The right side cover of a hotel robot (2,000 a year, seen close up by guests, wiped daily) spans from the hem at z = 243 to the cap's seam at z = 885 + 0.2y, and from the front cheek (seam at y = −90 at z 495, −66 at 650, −52 at 900) to the rear covers at y = 125; x runs right, y rearward, z up from the ground between the wheels. Below z 495 its front edge follows a grey insert, whose lip lies behind it up to z 500: y = −92 at z 450, −97 at 290, −52 at 236. Its skin bulges to x = 263 at z 272, 255 at 480, 237 at 696 and 211 at 885; frame tabs for 3.5 mm screws face outward at (236, −30, 276), (236, 70, 312), (226, −45, 525) and (226, 70, 525), the upper two slotted 6 mm upright for shrinkage and warming, a blank one at (184, 100, 896), and the opening door sweeps to x = 212 at z 735.

A doubly curved cover that guests see close up calls for a moulding. I use ABS, 3 mm thick and painted.

- Four bosses stand inward from the wall to the tabs, 7 mm across and cored for thread-forming screws. All point along x, so they draw in one direction. At the wall they are about 2.6 mm thick, nearly 90% of the skin where 60% is usual. Cores that end 1.2 mm short of the wall would leave 4.2 mm of plastic there, and sink marks would be likely to show through the paint. So each core runs 1 mm into the wall, and a groove as deep and about 1.5 mm wide rings the boss's root. Over the 2 mm of skin that stays, the largest circle that fits into the root is (2² + 1.3²) / 2 = 2.8 mm across, less than the skin's 3 mm, which makes sink marks unlikely.
- A fifth boss only rests on the blank tab. The cap holds the panel's head, so no screw is needed where a driver couldn't reach. At the wall it is about 2.4 mm thick, so it has the same deep core and groove.
- Along cheek, cap and rear covers the edge continues as a tongue, 5 mm past the seam and 1.7 mm under the skin. It lies behind the neighbour, keeps both faces level and hides the inside.
- Beside the grey insert the edge ends plainly, because the insert brings its own lip. That lip ends at z 500, so the tongue starts at z 495. From z 520 it would leave an open slit beside the cheek, 20 mm high and 1.5 to 2.7 mm wide. The cheek's rebate starts at z 518, and below that its full wall would foul the tongue, so I ask the cheek's designer to start the rebate at z 493.
- Seams are 0.8 mm wide, which allows for moulding tolerance and warming. Only the cheek's is wider, from about z 550 down to the insert, and tongue and lip back it there but don't narrow it.
- At z 735 the inner face lies near x = 229, about 17 mm clear of the open door.

The model, in build123d:

```python
"""Side panel right. Its tongues lie behind cheek, cap, rear shell and service cover."""

import math
from bisect import bisect
from functools import cache
from build123d import *

CUT = Mode.SUBTRACT
KEEP = Mode.INTERSECT
WALL = 3
SEAM = 0.8  # between fixed covers
LAP = 5
TONGUE = 1.7
HEM = 243
CAP_SEAM, TOP, TOP_SLOPE = 885, 977, 0.2  # heights above the ground at y = 0; both planes rise to the rear
BODY = ((226, 242, 245, 247, 2.5, 6), (243, 249, 252, 254, 2.5, 7), (272, 254, 257, 259, 2.5, 9), (373, 253, 256, 256, 2.5, 7),
        (480, 251, 252, 250, 2.5, 4), (570, 248, 248, 243, 2.55, 0), (696, 237, 240, 230, 2.6, 0), (777, 227, 234, 219, 2.65, 0),
        (CAP_SEAM, 211, 224, 202, 2.8, 0), (911, 206, 221, 193, 2.87, 0), (936, 195, 217, 174, 3.1, 0), (956, 180, 211, 146, 3.45, 0),
        (970, 165, 200, 110, 3.95, 0), (TOP, 153, 187, 80, 4.5, 0))
BODY_RINGS = (*range(226, 290, 8), *range(292, 885, 26), *range(890, 955, 8), 960, 964, 968, 971, 973, 975, 976, TOP)
FLARE_FROM, FLARE_RUN = -100, 70
BASE_CENTRE = 14  # the robot's base lies below this panel, which doesn't use its sizes
BASE = tuple((level, half, depth + BASE_CENTRE, depth + BASE_CENTRE, 2.69, 0) for level, half, depth in ((20, 262, 258), (70, 263, 262), (125, 266, 267), (178, 272, 272), (200, 270, 270), (224, 267, 267)))
BASE_RINGS = tuple(range(20, 225, 17))
RING_POINTS = 64


@cache
def row_at(rows, level):
    """The sizes at any level, on curves that pass through the rows and never overshoot them."""
    k = min(max(bisect([r[0] for r in rows], level) - 1, 0), len(rows) - 2)
    step = rows[k + 1][0] - rows[k][0]
    t = (level - rows[k][0]) / step

    def slope(j, i):
        p, q = ((rows[m + 1][i] - rows[m][i]) / (rows[m + 1][0] - rows[m][0]) for m in (max(j - 1, 0), min(j, len(rows) - 2)))
        return step * 2 * p * q / (p + q) if p * q > 0 else 0

    return [(1 - t) ** 2 * ((1 + 2 * t) * rows[k][i] + t * slope(k, i)) + t * t * ((3 - 2 * t) * rows[k + 1][i] + (t - 1) * slope(k + 1, i)) for i in range(1, 6)]


def ease(t):
    t = min(max(t, 0), 1)
    return t * t * (3 - 2 * t)


def tilt_at(level):
    return TOP_SLOPE * ease((level - 300) / (CAP_SEAM - 300))


def on_oval(rows, level, angle):
    half, front, rear, n, flare = row_at(rows, level)
    s, c = math.sin(angle), math.cos(angle)
    r = (abs(s) ** n + abs(c) ** n) ** (-1 / n)
    y = BASE_CENTRE * (rows is BASE) - c * r * (front if c > 0 else rear)
    return s * r * (half + flare * ease((y - FLARE_FROM) / FLARE_RUN)), y, level + tilt_at(level) * y


@cache
def outward(rows, level, angle):
    u, v = ([b - a for a, b in zip(on_oval(rows, level - dl, angle - da), on_oval(rows, level + dl, angle + da))] for dl, da in ((0, 0.02), (0.2, 0)))
    n = [u[i - 2] * v[i - 1] - u[i - 1] * v[i - 2] for i in range(3)]
    return [c / math.hypot(*n) for c in n]


def skin_point(rows, level, angle, inset=0):
    """A point of the skin, or so far inside it; the angle runs from the front toward +x."""
    return tuple(p - inset * n for p, n in zip(on_oval(rows, level, angle), outward(rows, level, angle)))


@cache
def skin(rows, inset=0):
    """The body or the base as one solid, so far inside its outer face."""
    levels = BODY_RINGS if rows is BODY else BASE_RINGS
    net = [[skin_point(rows, level, math.pi * (1 + 2 * k / RING_POINTS), inset) for k in range(RING_POINTS + 1)] for level in levels]
    for k in (0, -1):  # both ends are flat
        level = levels[k] - inset * (levels[k] == TOP)
        net[k] = [(x, y, level + tilt_at(levels[k]) * y) for x, y, _ in net[k]]
    side = Face.make_surface_from_array_of_points(net, tol=0.06, min_deg=3, max_deg=3)
    return Solid(Shell([side, *(Face(Wire([e])) for e in side.edges() if e.is_closed)]))


def side_prism(curve, corners=(), near=-300, far=300):
    """An outline of the side view: a curve through (y, z) points, then straight to each corner."""
    points = [Vector(near, *p) for p in curve]
    path = [points[-1], *(Vector(near, *p) for p in corners), points[0]]
    return Solid.extrude(Face(Wire([Edge.make_spline(points), *(Edge.make_line(a, b) for a, b in zip(path, path[1:]))])), (far - near, 0, 0))


def block(x0, x1, y0, y1, z0, z1):
    return Solid.make_box(abs(x1 - x0), abs(y1 - y0), abs(z1 - z0), Plane((min(x0, x1), min(y0, y1), min(z0, z1))))


def sloped(level):
    """The plane that rises to the rear like the top."""
    return Plane((0, 0, level), x_dir=(1, 0, 0), z_dir=(0, -TOP_SLOPE, 1))


def above(level):
    return sloped(level) * block(-400, 400, -400, 400, 0, 300)


def turned(profile, plane=Plane.XY):
    """A solid of revolution about the plane's normal, from (radius, height) corners."""
    return plane * Solid.revolve(Face(Wire.make_polygon([(r, 0, z) for r, z in profile])), 360, Axis.Z)


FLOOR_Z = 252
DECK_Z = 542
TAB_RISE = 17
FLOOR_FIX = FLOOR_Z + 24
DECK_FIX = DECK_Z - TAB_RISE
HIGH_FIX = FLOOR_Z + 60
SIDE_FIXES = ((-30, 236, FLOOR_FIX), (70, 236, HIGH_FIX), (-45, 226, DECK_FIX), (70, 226, DECK_FIX))
SIDE_REST = (100, 184, 896)  # a side panel's head rests on this tab, and the cap holds it there
BOSS_D, PILOT_D, DRAFT = 7, 2.7, math.tan(math.radians(0.6))  # for 3.5 mm thread-forming screws
GROOVE, ROOT = 1, 0.2  # against sink marks: how deep in the wall a groove rings each boss, and how far below its floor the boss is rooted


def wall_ahead(inner, seat, way):
    """How far it is from a seat to the wall, and a plane that lies within the wall there."""
    start, way = Vector(seat), Vector(way)
    point, normal = min(((p, n) for p, n in inner.find_intersection_points(Axis(start, way)) if (p - start).dot(way) > 0 and n.dot(way) > 0), key=lambda hit: (hit[0] - start).length)
    return (point - start).length, Plane(point + normal * (GROOVE + ROOT), z_dir=normal)


def boss(inner, seat, way, d=BOSS_D, pilot=PILOT_D):
    """A screw boss from its seat out to the wall, cored right through; it stands in its pocket."""
    (length, root), plane = wall_ahead(inner, seat, way), Plane(seat, z_dir=way)
    deep = length + 3  # past the root, so that the core ends on the pocket's floor
    post = turned([(0, deep), (pilot / 2 - deep * DRAFT, deep), (pilot / 2, 0.8), (pilot / 2 + 0.5, 0), (d / 2, 0), (d / 2 + (length + 12) * DRAFT, length + 12), (0, length + 12)], plane)
    return post.split(root, keep=Keep.BOTTOM)


def boss_pocket(inner, seat, way, d=BOSS_D):
    """A round pocket in the wall, cut before its boss is added; what stays open round the boss is the groove."""
    (length, root), plane = wall_ahead(inner, seat, way), Plane(seat, z_dir=way)
    wide = d / 2 + 2
    pocket = turned([(0, 0), (wide, 0), (wide - (length + 12) * DRAFT, length + 12), (0, length + 12)], plane)
    return pocket.split(root.offset(-ROOT), keep=Keep.BOTTOM)


def between_seams(side=0, top=-SEAM / 2):
    """From the hem up to the cap's seam, or so far past it, on one side or both."""
    return block(side * 20 if side else -300, side * 300 if side else 300, -300, 300, HEM, 1000).cut(above(CAP_SEAM + top))


def tongue_cut(beyond):
    """What a cover loses beyond its seam, so that only its tongue is left there."""
    return beyond.cut(skin(BODY, TONGUE))


SIDE_SEAM = ((-90, 495), (-80, 560), (-66, 650), (-57, 760), (-52, 900))  # (y, z)
WEDGE_REAR = ((-52, 236), (-72, 243), (-90, 260), (-97, 290), (-96, 380), (-92, 450), (-89, 490))
REAR_SEAM = 125
SIDE_LAP_FROM = 495  # cheek and side panel lap from here up; the wedge's lip ends 5 higher


def shifted(curve, dy):
    return [(y + dy, z) for y, z in curve]


def before_side(dy=0):
    return side_prism(shifted((*WEDGE_REAR, *SIDE_SEAM[1:]), dy + SEAM / 2), ((-52, 1010), (-320, 1010), (-320, 200), (-52, 200)), -320, 320)


inner = skin(BODY, WALL)
upper = block(-330, 330, -330, 0, SIDE_LAP_FROM, 1020)
rim = (block(100, 300, -200, 0, SIDE_LAP_FROM - 5, 1000) & before_side()).fuse(above(CAP_SEAM - SEAM / 2), block(100, 300, REAR_SEAM - SEAM / 2, 200, 200, 1000))
with BuildPart() as side:
    add(between_seams(1, LAP))
    add([before_side(-LAP - SEAM / 2), block(0, 320, REAR_SEAM + LAP, 320, 200, 1010)], mode=CUT)
    add(before_side().cut(upper), mode=CUT)
    add(skin(BODY), mode=KEEP)
    add(inner, mode=CUT)
    add(tongue_cut(rim), mode=CUT)
    add([boss_pocket(inner, (x, y, z), (1, 0, 0)) for y, x, z in (*SIDE_FIXES, SIDE_REST)], mode=CUT)
    add([boss(inner, (x, y, z), (1, 0, 0)) for y, x, z in (*SIDE_FIXES, SIDE_REST)])

result = side.part
```
